Fingers and loose cables must stay out of a small belt drive behind a robot's left shoulder. Please design its guard; we build one a year.

Measure from the bracket's flat rear face and the axis of the large pulley, x outward and z up. The large pulley with its belt is 26.4 mm across. The small one is at x = −18.5, z = 38, with flanges 12.1 mm across, and shifts up to 0.5 mm when the belt is set. The belt runs between 1 and 7 mm off the face, and the longest shaft ends at 9 mm. There are two M3 threads in the face at x = −40, z = ±12. Keep within 15 mm of the face. Nothing but a casual knock loads it.

A closed cap that follows the belt does the job with the least bulk. For a single thin-walled piece I choose sintered PA12, dyed black, which needs no tool.

The walls are 1.6 mm. Inside, the cap leaves 2.3 mm round the belt on the large pulley and 1.8 mm round the small pulley's flanges. After a full 0.5 mm shift, 1.3 mm is still free if the guard sits centred on its screws. It need not: the holes have 0.2 mm of play all round and the lugs are only 24 mm apart, so the cap's far end can swing 0.7 mm. A cap 1 mm tighter would have only 0.3 mm for that, and could rub the flanges; this one keeps 0.6 mm free at worst. It is 12 mm high, so the longest shaft ends 1.4 mm under the roof.

Both screws lie to one side, so a flat 1.6 mm foot spreads from the cap to two rounded lugs with 3.4 mm holes. The side toward the bracket is fully open, and the guard lifts straight off without touching the belt.

The model, in FreeCAD:

```python
"""Left belt guard. The bracket's rear face lies at y = 44, and the guard stands out from it toward +y."""

import math
import FreeCAD as App
import Part
from FreeCAD import Vector

METRIC = {3: dict(clear=3.4)}
BELT = dict(pitch=2, cord=0.5)  # GT2; each belt is tensioned by shifting its motor
GEAR_WALL = 5
YOKE = dict(rear=39, motor=(-18.5, 38), teeth=(40, 16), guard=(1.6, 12), lugs=((-40, 12), (-40, -12)))


def polar(radius, angle):
    return radius * math.cos(math.radians(angle)), radius * math.sin(math.radians(angle))


def slab(face, span):
    return face.translated(Vector(0, min(span), 0)).extrude(Vector(0, max(span) - min(span), 0))


def hull(*lobes):
    """A face in the XZ plane like a belt round circles (x, z, radius), listed anticlockwise."""
    pairs = list(zip(lobes, lobes[1:] + lobes[:1]))
    normals = [math.degrees(math.atan2(b[1] - a[1], b[0] - a[0]) - math.acos((a[2] - b[2]) / math.dist(a[:2], b[:2]))) for a, b in pairs]

    def on(lobe, angle):
        u, v = polar(lobe[2], angle)
        return Vector(lobe[0] + u, 0, lobe[1] + v)

    edges = []
    for (a, b), here, after in zip(pairs, normals, normals[1:] + normals[:1]):
        edges.append(Part.LineSegment(on(a, here), on(b, here)).toShape())
        edges.append(Part.Arc(on(b, here), on(b, here + (after - here) % 360 / 2), on(b, after)).toShape())
    return Part.Face(Part.Wire(edges))


def pulley_diameter(teeth, kind=BELT):
    return teeth * kind["pitch"] / math.pi - kind["cord"]


def round_belt(more):
    return hull((0, 0, pulley_diameter(YOKE["teeth"][0]) / 2 + more), (*YOKE["motor"], pulley_diameter(YOKE["teeth"][1]) / 2 + more))


(wall, high), y = YOKE["guard"], YOKE["rear"] + GEAR_WALL

guard = slab(round_belt(3 + wall), (y, y + high))
plate = slab(hull((0, 0, 5), (*YOKE["motor"], 5), *[(*lug, 5) for lug in YOKE["lugs"]]), (y, y + wall))
guard = guard.fuse(plate).removeSplitter()
guard = guard.cut(slab(round_belt(3), (y, y + high - wall)))  # room for the belt's shift and for the guard's play on its screws
for x, z in YOKE["lugs"]:
    guard = guard.cut(Part.makeCylinder(METRIC[3]["clear"] / 2, wall, Vector(x, y, z), Vector(0, 1, 0)))

result = guard.removeSplitter()
Part.show(result)
```
